Please design the holder for one inductive switch on a stacker's carriage. The switch senses a sheet vane that moves back when a pallet arrives.

Datum: the rear face of the steel carriage plate, and the side of the vane that the switch looks at. The switch is an M12 x 1 barrel, 50 mm long and 25 g. Its axis is 12 mm behind the plate and square to the vane, and its face must be set 2 mm from the vane. Its lock nut is 18 mm across flats. The holder can be welded to the plate, in the space from 11 to 40 mm away from the vane. Nearer than that, the plate has a window for the vane.

It sees no load beyond vibration, but the gap must hold, because the switch only reaches 4 mm. The carriage is powder coated after welding. We build 200 a year, with one in each.

All that's needed is a threaded hole at the right place, so a small flat tab stands square on the plate and is welded along one edge. It is laser-cut from 6 mm S235 and tapped M12 x 1. The thread is plugged while the carriage is coated, or the barrel would not screw in. Six turns of thread hold the barrel, which is screwed in or out to set the 2 mm gap and locked with its one nut.

The tab stands 18 to 24 mm from the vane, so the barrel is held in its front half.

It is 26 mm long and 30 mm high. With the hole 12 mm from the plate, the nut's corners, 10.4 mm from the axis, clear the plate by 1.6 mm, so the weld runs on the tab's other face. Round the hole there is at least 6 mm of steel toward the plate, 8 mm at the free end and 9 mm above and below. The free corners are rounded to 6 mm.

The model, in build123d:

```python
"""Switch tab.

x runs to the rear from the carriage plate's rear face, and z up from the switch's axis.
y = 0 is the tab's face toward the vane, whose sensed side lies at y = 18.
"""

from build123d import *

CARRIAGE_X = 38
CARRIAGE_T = 20
CARRIAGE_BACK = CARRIAGE_X + CARRIAGE_T
FLAP_SWITCH_AT = (70, 115)
SWITCH_TAB = (26, 30)
TAB_T = 6
UP = (0, 0, 1)
BACK = (1, 0, 0)
FAR = (0, 1, 0)


def both_sides(half):
    """An outline from its half at v > 0."""
    return [*half, *((c[0], -c[1], *c[2:]) for c in reversed(half))]


def place(origin, z=UP, x=None):
    """A place with that z; unless x is given, its x lies as near to the rear as it can."""
    z = Vector(z).normalized()
    return Plane(origin, x or (FAR if abs(z.X) > 0.99 else Vector(BACK) - z * z.X), z).location


def outline(plane, corners):
    """A sketch through corners (u, v), rounded where a radius follows."""
    with BuildSketch(plane) as shape:
        Polygon(*(c[:2] for c in corners), align=None)
        for c in corners:
            if len(c) > 2:
                fillet(shape.vertices().sort_by_distance((*c[:2], 0))[0], c[2])
    return shape.sketch


def plate(plane, corners, thickness, mode=Mode.ADD):
    extrude(outline(plane, corners), thickness, dir=plane.z_dir, mode=mode)


def rod(d, start, way, length, mode=Mode.ADD):
    with Locations(place(start, way)):
        Cylinder(d / 2, length, align=(Align.CENTER, Align.CENTER, Align.MIN), mode=mode)


def hole(d, start, way, depth):
    rod(d, start, way, depth, Mode.SUBTRACT)


def holes(d, centres, depth, plane=Plane.XY):
    for u, v in centres:
        hole(d, plane.from_local_coords((u, v, 0)), plane.z_dir, depth)


length, high = SWITCH_TAB
with BuildPart() as tab:
    plate(Plane.XZ, both_sides([(0, high / 2), (length, high / 2, 6)]), TAB_T)
    holes(12, [(FLAP_SWITCH_AT[0] - CARRIAGE_BACK, 0)], TAB_T, Plane.XZ)

result = tab.part
```
